This is the body of a rodless air cylinder: pressure chamber, beam and slideway in one. We need 20,000 a year. Heights count from the bore's axis, widths from the middle plane.

- Bore 25, length 360. The mounting floor is 19 below.
- A yoke neck 5 wide passes out through the top.
- A steel belt, 9 x 0.3 with 10 degree feather edges, closes that opening from inside, its underside at 11.64. Two magnet strips, 3 x 1.4, hold it from the sides at 14.4.
- A dust band 16.4 wide lies on top at 18.3, over two more such strips at ±6.4.
- Table strips slide at ±12.6 on faces that rise outward at 8 degrees.
- Clamps hook under rails at ±20, between 17.7 and 19.5.
- Head covers: M4 screws at ±12, ±13; air passages at ±17.5, 5.5 below.
- Switch grooves: mouth 5, inside 6.6, depth 4.5, at 1.2.
- Grooves for side supports: 5 wide, 3 deep, 11.8 below.

Pressure is 0.8 MPa, with cushion peaks of 1.45. The payload is 285 N.

All these features but the M4 threads run the full length, so one extrusion die in 6063-T6 gives them. The profile is then drawn over a mandrel, which brings the bore to 25 H10. Sawing, milling to length, and drilling and tapping the ends finish the shape.

The slot is 6 mm wide, 0.5 mm clear of the neck on each side. It makes the section a C that pressure tries to open, so the floor under the bore sets the strength. It is 6.0 mm thick. At 1.45 MPa the moment is 1.45 x 24.1 x 15.1 = 530 N mm per mm, which gives 88 MPa. The pull of 1.45 x 24.1 = 35 N per mm adds 6 MPa. The sum, 94 MPa, is about half of what the alloy bears.

The belt's seat is 9.1 mm wide and tapers at 10 degrees like the belt's edges. The edges over which the belt spans are rounded to 0.4 mm. The bore opens at each end with a lead-in, 0.7 mm larger in radius, for the seals. Hard anodising, 25 µm thick, gives bore and vee a wearing surface; the threads are plugged meanwhile.

CAD program (CadQuery, mm):

```python
"""Cylinder tube. Heights (_Z) count from the mounting floor, 19 below the bore's axis; widths (_Y) from the middle plane."""

from math import radians, sqrt, tan
import cadquery as cq

BORE, STROKE = 25, 200
AXIS_Z = 19
MOUTH = 0.25
TUBE_L, TUBE_W, TUBE_FOOT_Z, TUBE_CORNER = STROKE + 160, 46, 0.5, 0.4
RAIL_Y, RAIL_Z, RAIL_EDGE_Z, RAIL_ROOT_Y = 20, 38.5, 36.7, 17  # rails for the unit clamps
SHOULDER_Y, SHOULDER_TOP_Z, SHOULDER_EDGE_Z, LEDGE_Z = 21.3, 31, 28.5, 26.5
SWITCH_Z, SWITCH_MOUTH, SWITCH_W, SWITCH_DEPTH, SWITCH_LIP = 20.2, 5, 6.6, 4.5, 1.2
SUPPORT_Z, SUPPORT_W, SUPPORT_DEPTH = 7.2, 5, 3
SLOT_W, BELT_SEAT_W = 6, 9.1  # the belt lies flush in a tapered seat under the slot
BAND_SEAT_W, BAND_Z = 17, 37.3
STRIP_W, STRIP_T, STRIP_ROOM = 3, 1.4, 0.1  # magnet strips
STRIP_Y, STRIP_Z = 6.4, 33.4  # two lie under the dust band; two stand in the slot's walls and hold the belt up without air
PASSAGE_Y, PASSAGE_D = 17.5, 3.5  # air to the far end
TIE_Y, TIE_SPREAD, TIE_TAP = 12, 13, 11  # head cover screws
TIE_HOLES = [(i * TIE_Y, AXIS_Z + k * TIE_SPREAD) for i, k in ((-1, -1), (1, -1), (1, 1), (-1, 1))]
BORE_LEAD = 0.7
BELT_TAPER = 10  # of the seat, and of the belt's feather edges, over which the seals close
BELT_Z = AXIS_Z + sqrt(BORE**2 - BELT_SEAT_W**2) / 2
LOW_PORT_Z = 13.5
TAP_DRILL = {3: 2.5, 4: 3.3, 5: 4.2}
TAP_ROOM = 1.5  # drilled hole beyond a blind thread


def both_sides(half):
    """A symmetric outline from its right half."""
    return half + [(-y, z) for y, z in reversed(half)]


def belt_seat_z(y):
    """Height of the belt's seat, which rises from the bore to the slot."""
    return BELT_Z + (BELT_SEAT_W / 2 - y) * tan(radians(BELT_TAPER))


def tube_outline():
    """The tube's outside, with the grooves for supports and switches."""
    side = TUBE_W / 2
    support_y = side - SUPPORT_DEPTH
    lip_y, switch_y = side - SWITCH_LIP, side - SWITCH_DEPTH
    return both_sides([
        (side, TUBE_FOOT_Z),
        (side, SUPPORT_Z - SUPPORT_W / 2), (support_y, SUPPORT_Z - SUPPORT_W / 2),
        (support_y, SUPPORT_Z + SUPPORT_W / 2), (side, SUPPORT_Z + SUPPORT_W / 2),
        (side, SWITCH_Z - SWITCH_MOUTH / 2), (lip_y, SWITCH_Z - SWITCH_MOUTH / 2),
        (lip_y, SWITCH_Z - SWITCH_W / 2), (switch_y, SWITCH_Z - SWITCH_W / 2),
        (switch_y, SWITCH_Z + SWITCH_W / 2), (lip_y, SWITCH_Z + SWITCH_W / 2),
        (lip_y, SWITCH_Z + SWITCH_MOUTH / 2), (side, SWITCH_Z + SWITCH_MOUTH / 2),
        (side, LEDGE_Z), (SHOULDER_Y, LEDGE_Z), (SHOULDER_Y, SHOULDER_EDGE_Z),
        (RAIL_ROOT_Y, SHOULDER_TOP_Z), (RAIL_ROOT_Y, RAIL_EDGE_Z), (RAIL_Y, RAIL_EDGE_Z),
        (RAIL_Y, RAIL_Z), (RAIL_ROOT_Y, RAIL_Z), (BAND_SEAT_W / 2, BAND_Z)])


tube = (
    cq.Workplane("YZ", origin=(-TUBE_L / 2, 0, 0))
    .polyline(tube_outline()).close()
    .extrude(TUBE_L)
    .edges("|X")
    .filter(lambda e: e.Center().z < BAND_Z - 0.1 or abs(e.Center().y) > RAIL_ROOT_Y + 1)
    .fillet(TUBE_CORNER - 0.02)
    .pushPoints([(-STRIP_Y, BAND_Z), (STRIP_Y, BAND_Z)])
    .rect(STRIP_W + STRIP_ROOM, 2 * STRIP_T)
    .cutBlind(TUBE_L)
)

# bore, the belt's seat and the slot; the edges over which the belt spans are rounded
seat, seat_z = BELT_SEAT_W / 2, belt_seat_z(SLOT_W / 2)
tube = (
    tube
    .moveTo(seat, BELT_Z)
    .lineTo(SLOT_W / 2, seat_z)
    .lineTo(SLOT_W / 2, RAIL_Z)
    .lineTo(-SLOT_W / 2, RAIL_Z)
    .lineTo(-SLOT_W / 2, seat_z)
    .lineTo(-seat, BELT_Z)
    .threePointArc((0, AXIS_Z - BORE / 2), (seat, BELT_Z))
    .close()
    .cutBlind(TUBE_L)
    .edges(
        cq.selectors.NearestToPointSelector((0, -SLOT_W / 2, seat_z))
        + cq.selectors.NearestToPointSelector((0, SLOT_W / 2, seat_z))
    )
    .fillet(TUBE_CORNER)
    .pushPoints([(0, STRIP_Z)])
    .rect(SLOT_W + 2 * (STRIP_T + STRIP_ROOM), STRIP_W + STRIP_ROOM)
    .cutBlind(TUBE_L)
    .pushPoints([(-PASSAGE_Y, LOW_PORT_Z), (PASSAGE_Y, LOW_PORT_Z)])
    .circle(PASSAGE_D / 2)
    .cutBlind(TUBE_L)
)

for s in (-1, 1):
    end = cq.Plane(origin=(s * TUBE_L / 2, 0, 0), xDir=(0, s, 0), normal=(s, 0, 0))
    tube = (
        tube.copyWorkplane(cq.Workplane(end))
        .pushPoints(TIE_HOLES)
        .cskHole(4, 4 + 2 * MOUTH, 90, TIE_TAP)
        .pushPoints(TIE_HOLES)
        .hole(TAP_DRILL[4], TIE_TAP + TAP_ROOM)
        .pushPoints([(0, AXIS_Z)])
        .cskHole(BORE - 2, BORE + 2 * BORE_LEAD, 60, 3)  # lead-in for the seals
    )

result = tube
```
